- The idle-side axle of a tilting camera drum; a motor drives the other side.
- Datum: the inner face of the yoke arm's 2 mm wall, on the tilt axis. The drum's face is 12.5 mm away.
- Three M2.5 screws come through the wall on a 20 mm circle and reach 4 mm past it. A spigot on the wall, 7.8 mm across and 1.5 mm high, gives the centre.
- Bearing in the drum, flush with its face: 10 × 19 × 5 mm. Its inner ring is 12.9 mm across at the face.
- An opening of 37 mm, 8 to 11 mm from the wall, limits the diameter.
- Load: half of a 0.2 kg drum at 3 g, about 3 N. Slow swings through 110°.
- 120 a year; weight counts, as it flies.

At 3 N nothing here is sized by strength. The fits decide: the axle must run true to the motor on the far side, and touch only the bearing's inner ring.

So it is turned from 6061-T6, which is light and holds a close journal. A 28 mm flange, 5 mm thick, gives the three M2.5 screws full thread. An 8 mm recess, 2 mm deep, drops over the wall's spigot and centres the part, so the screws only clamp.

A 12.6 mm neck bridges the gap and ends in a shoulder 12.5 mm from the wall, level with the drum's face. It stays inside the 12.9 mm inner ring, so it can't rub on the outer one. The journal is 9.99 mm, a sliding fit, and as long as the bearing is wide. A 5 mm bore runs through.

CAD program (build123d, mm):

```python
"""Tilt pivot."""

import math
from functools import partial
from build123d import *

def circle_of(r, count, first=0):
    return [(r * math.cos(math.radians(first + 360 * k / count)), r * math.sin(math.radians(first + 360 * k / count))) for k in range(count)]


SKIN = 2
YOKE_Y = (31, 44)
STATOR_SCREWS = circle_of(10, 3, -90)
MOTOR_PILOT = (8, 2)
CAMERA_HALF = 29.5


def outline(points, r=0):
    """A polygon; a third number at a corner is its radius."""
    with BuildSketch() as sketch:
        Polygon(*[p[:2] for p in points], align=None)
        for p in points:
            if radius := p[2] if len(p) > 2 else r:
                fillet(sketch.vertices().sort_by_distance((*p[:2], 0))[0], radius)
    return sketch.sketch


def discs(d, at=((0, 0),)):
    with BuildSketch() as sketch:
        with Locations(*at):
            Circle(d / 2)
    return sketch.sketch


def pad(sketch, axis, start, stop, at=Location(), mode=Mode.ADD):
    """Extrudes a sketch along an axis; it is drawn in (y, z), (x, z) or (x, y)."""
    start, stop = sorted((start, stop))
    plane = Plane(at * {"x": Plane.YZ.offset(start), "y": Plane.XZ.offset(-stop), "z": Plane.XY.offset(start)}[axis].location)
    extrude(plane * sketch, amount=stop - start, dir=plane.z_dir, mode=mode)


cut = partial(pad, mode=Mode.SUBTRACT)


def spin(profile, at=Location(), mode=Mode.ADD, arc=360):
    """Revolves (radius, height) points, or a sketch of them, about z."""
    sketch = outline(profile) if isinstance(profile, list) else profile
    revolve(at * (Plane.XZ * sketch), Axis.Z.located(at), arc, mode=mode)


def on(side, level, points, frame=Location()):
    """Places on a face that looks along side ("+x" to "-z"), at sketch points."""
    turn = {"+z": (0, 0, 0), "-z": (180, 0, 0), "+y": (-90, 0, 0), "-y": (90, 0, 0), "+x": (0, 90, 0), "-x": (0, -90, 0)}[side]
    return [frame * Location({"x": (level, u, v), "y": (u, level, v), "z": (u, v, level)}[side[1]], turn) for u, v in points]


def holes(places, d, depth):
    for place in places:
        cut(discs(d), "z", -depth, 0, place)


PIVOT_T, PIVOT_SHOULDER = 5, YOKE_Y[1] - SKIN - CAMERA_HALF
PIVOT = [(14, 0), (14, -PIVOT_T), (6.3, -PIVOT_T), (6.3, -PIVOT_SHOULDER), (4.995, -PIVOT_SHOULDER), (4.995, -PIVOT_SHOULDER - 5), (4.5, -PIVOT_SHOULDER - 5.5)]
PIVOT_BORE = 5

with BuildPart() as part:
    spin([(PIVOT_BORE / 2, 0), *PIVOT, (PIVOT_BORE / 2, PIVOT[-1][1])])
    cut(discs(2.5, STATOR_SCREWS), "z", -PIVOT_T, 0)
    holes(on("+z", 0, [(0, 0)]), *MOTOR_PILOT)

result = part.part
```
